This part roofs a drone's battery bay, carries two electronic units and holds the tops of both rear arm hinges. Datum: ground z = 0, centreline x = 0, y to the tail.
- Frame seats: (0, -26.5) at z = 52.2; (±24.2, 58.8) at z = 50.7. Bay 42.6 mm wide; at its front, 3.5 mm hinge posts at (±20.1, -23.5) and the front arms' wires at (±17, -24) rise past the roof.
- Battery: 38 mm wide, top at z = 50.4, slides along y.
- Hinges at (±30.7, 66.4): eye top z = 50.5, bore 7.45; 2.5 mm pin, head 4.4 x 0.8, top at z = 52. A clip holds the pin under the frame's lower ear, so that the pin carries the spring's force and the ears are not bent by it.
- Each eye's cam pushes up with 30 N at the ends of travel, and with 38 N between them. Its two lobes have 50° flanks at radius 1.9 to 3.4, and stand 34.25° either side of the x axis at the ends of travel. Hold the arm at both.
- Flight board: underside z = 56.2, 1 mm thick; grommets of 3.3 bore and 0.8 lip at (±15.5, 18) and (±15.5, 34).
- Satellite module: rubber necks 3.4 x 0.9 at (±11.6, -24) and (±11.6, -6).
- Motor wires rise at (±22.4, 62.9).
- 60,000 a year.

The hinges set the material: 30 N of standing spring force and repeated folding call for PC-ABS. Moulding lets one part replace a roof, two hinge ears and the board posts.

- The main plate is 0.9 mm thick, to suit the rubber necks. At the tail it steps down to a 1.3 mm bridge that forms both upper ears.
- From each ear a 7.2 mm ring hangs 1.8 mm down, 1.6 mm of it in the eye, which it guides. Its two notches are 1.1 mm deep. The feet of their flanks lie 7° beyond each end of the swing, so the lobes stop part-way down and the spring still presses the arm against its stop.
- The pin's head sinks flush, and holds the ear down against the cam.
- Two rails reach down to z = 50.7, 0.3 mm above the battery, and stiffen the plate.
- The board posts pass through the grommets and end level with them. A screw's washer then bears on plastic and does not crush the rubber.
- Four large windows save mass.

The model, in CadQuery:

```python
"""Tray. Roofs the battery bay, carries the flight board and the satellite module, and is the upper ear of both rear hinges."""

from math import copysign, cos, radians, sin, tan
import cadquery as cq

SIDES = (1, -1)
WALL = 0.9
FINE_DRAFT = 0.8
PILOT = 1.3
CLEAR = 1.9

REAR_SPAN = 150
WHEELBASE = 125
REAR_LENGTH = 44.5
REAR_SWEEP = -5  # from outboard, toward the tail
REAR_EYE_TOP = 50.5
REAR_HINGE = (
    REAR_SPAN / 2 - REAR_LENGTH * cos(radians(REAR_SWEEP)),
    WHEELBASE / 2 - REAR_LENGTH * sin(radians(REAR_SWEEP)),
)
FOLD = 111.5
LOBES = 2
PIN_HEAD = (4.4, 0.8)
PIN_FIT = 2.6
EAR_R = 4.2
RETAINER_GAP, RETAINER_T = 0.2, 1.3
CAM_RING_D = 7.2
CAM_RING_H = 1.8
NOTCH_H = 1.1
LOBE_TOP = 0.5
LOBE_FLANK = 50
PRELOAD_ANGLE = 7  # at either stop the lobes stand so far up their flanks; the play of the cam in its eye and of the pin takes 3 of it
LOBE_ANGLE = (360 / LOBES - FOLD) / 2  # from the middle of a notch, at either stop
RETAINER_TOP = RETAINER_GAP + RETAINER_T
TAIL_Y = 70
REAR_SEAM_Z = REAR_EYE_TOP + RETAINER_TOP
SEAM_SLOPE = (30, 46)
NICHE_X = 19.4
TRAY_Z, TRAY_W, TRAY_FRONT, TRAY_BRIDGE_Y = 52.2, 42, -28.5, 54.5
TRAY_SCREWS = [(0, -26.5), (24.2, 58.8), (-24.2, 58.8)]
TRAY_WINDOWS = [(-7.5, 7.5, -23, -1), (-12.5, 12.5, 1.5, 24), (-12.5, 12.5, 28, 51), (-14, 14, 59, 66.5)]
TRAY_WIRE_HOLE, TRAY_RAIL = (22.4, 62.9, 3.2, 4.2), (13.9, 15.1)
FLIGHT_BOARD, FLIGHT_BOARD_AT = (38, 54, 1.0), (0, 26, 56.2)
FLIGHT_HOLES = [(x, y) for x in (-15.5, 15.5) for y in (-8, 8)]
GROMMET_D = 5.6
GROMMET_LIP = 0.8
GROMMET_POST = 3.3
GPS_Y = -15
GPS_DAMPERS = [(x, GPS_Y + y) for x in (-11.6, 11.6) for y in (-9, 9)]
DAMPER_NECK = 3.4


def polar(r, angle):
    return r * cos(radians(angle)), r * sin(radians(angle))


def both_sides(points):
    return points + [(-x, y) for x, y in reversed(points)]


def block(width, length, at, z0, z1):
    """An upright box centred on a point of the plan."""
    return cq.Workplane("XY", origin=(at[0], at[1], z0)).box(width, length, z1 - z0, centered=(True, True, False))


def boss(at, diameter, root, tip, draft=FINE_DRAFT):
    """A round post from root to tip, narrowing by its draft."""
    height, radius = abs(tip - root), diameter / 2
    return cq.Workplane(obj=cq.Solid.makeCone(
        radius, radius - height * tan(radians(draft)), height,
        cq.Vector(at[0], at[1], root), cq.Vector(0, 0, copysign(1, tip - root)),
    ))


FLIGHT_BOARD_TOP = FLIGHT_BOARD_AT[2] + FLIGHT_BOARD[2]
BRIDGE_Z = REAR_EYE_TOP + RETAINER_GAP


def cam_ring(at, top):
    """The fixed half of a hinge's face cam: a ring with two wide notches, which hangs into the eye."""
    foot, half = top - CAM_RING_H, LOBE_ANGLE - PRELOAD_ANGLE
    ring = cq.Workplane("XY", origin=(*at, foot)).circle(CAM_RING_D / 2).extrude(CAM_RING_H + 0.1)
    mouth = LOBE_TOP / 2 + (NOTCH_H + 0.2) / tan(radians(LOBE_FLANK))
    for middle in range(0, 360, 360 // LOBES):
        for angle in (middle - half, middle + half):
            ray = cq.Plane(origin=(*at, foot), xDir=(*polar(1, angle + 90), 0), normal=(*polar(1, angle), 0))
            flank = (
                cq.Workplane(ray)
                .workplane(offset=0.8)
                .polyline(both_sides([(mouth, -0.2), (LOBE_TOP / 2, NOTCH_H)]))
                .close()
                .extrude(CAM_RING_D - 0.8)
            )
            ring = ring.cut(flank)
        notch = (
            cq.Workplane("XY", origin=(*at, foot - 0.2))
            .polyline([(0, 0), polar(CAM_RING_D, middle - half), polar(CAM_RING_D, middle + half)])
            .close()
            .extrude(NOTCH_H + 0.2)
        )
        ring = ring.cut(notch)
    return ring


half, top = TRAY_W / 2, TRAY_Z + WALL
hinge_x, hinge_y = REAR_HINGE
hinges = [(side * hinge_x, hinge_y) for side in SIDES]

plate = (
    cq.Workplane("XY", origin=(0, 0, TRAY_Z))
    .polyline(both_sides([
        (15.4, TRAY_FRONT), (15.4, -18), (half, -14), (half, SEAM_SLOPE[0]),
        (half - 2, SEAM_SLOPE[0] + 4), (half - 2, TRAY_BRIDGE_Y + 2),
    ]))
    .close()
    .extrude(WALL)
    .edges("|Z")
    .filter(lambda e: e.Center().y < 0)
    .fillet(2)
)

rear_wing = (
    cq.Workplane("XY", origin=(0, 0, BRIDGE_Z))
    .polyline(both_sides([
        (27.4, TRAY_BRIDGE_Y), (hinge_x + EAR_R + 0.3, 58.2), (hinge_x + EAR_R + 0.3, hinge_y + EAR_R),
        (23.4, hinge_y + EAR_R), (NICHE_X + 1.6, TAIL_Y),
    ]))
    .close()
    .extrude(REAR_SEAM_Z - BRIDGE_Z)
    .edges("|Z")
    .filter(lambda e: abs(e.Center().x) > hinge_x and e.Center().y > hinge_y)
    .fillet(EAR_R)
    .edges("|Z")
    .filter(lambda e: e.Center().y < 60)
    .fillet(1)
)

tray = plate.union(rear_wing)
tray = tray.union(block(TRAY_W - 4, 2, (0, TRAY_BRIDGE_Y + 1), REAR_SEAM_Z - 0.1, TRAY_Z + 0.1))

rail_width, rail_length = TRAY_RAIL[1] - TRAY_RAIL[0], TRAY_BRIDGE_Y + 1 + 12
for side in SIDES:
    rail_at = (side * sum(TRAY_RAIL) / 2, -12 + rail_length / 2)
    tray = tray.union(block(rail_width, rail_length, rail_at, BRIDGE_Z, TRAY_Z + 0.1))  # the battery slides under these rails
    wire_at = (side * TRAY_WIRE_HOLE[0], TRAY_WIRE_HOLE[1])
    tray = tray.cut(block(*TRAY_WIRE_HOLE[2:], wire_at, BRIDGE_Z - 1, top).edges("|Z").fillet(1))

for at in hinges:
    tray = tray.union(cam_ring(at, BRIDGE_Z))
tray = (
    tray.copyWorkplane(cq.Workplane("XY", origin=(0, 0, REAR_SEAM_Z)))
    .pushPoints(hinges)
    .cboreHole(PIN_FIT, PIN_HEAD[0] + 0.3, PIN_HEAD[1])
)

for x0, x1, y0, y1 in TRAY_WINDOWS:
    window = block(x1 - x0, y1 - y0, ((x0 + x1) / 2, (y0 + y1) / 2), BRIDGE_Z - 1, top + 1)
    tray = tray.cut(window.edges("|Z").fillet(3))

for x, y in FLIGHT_HOLES:
    at, seat, tip = (x, y + FLIGHT_BOARD_AT[1]), FLIGHT_BOARD_AT[2] - GROMMET_LIP, FLIGHT_BOARD_TOP + GROMMET_LIP
    tray = tray.union(boss(at, GROMMET_D, top - 0.1, seat))
    tray = tray.union(boss(at, GROMMET_POST, seat, tip))  # the screw's washer bears on this post, not on the rubber
    tray = tray.cut(boss(at, PILOT + 0.06, tip, TRAY_Z))  # the cored hole that a thread-forming screw goes into

deck = cq.Workplane("XY", origin=(0, 0, top))
tray = tray.copyWorkplane(deck).pushPoints(GPS_DAMPERS).hole(DAMPER_NECK)
tray = tray.copyWorkplane(deck).pushPoints(TRAY_SCREWS).hole(CLEAR)

result = tray
```
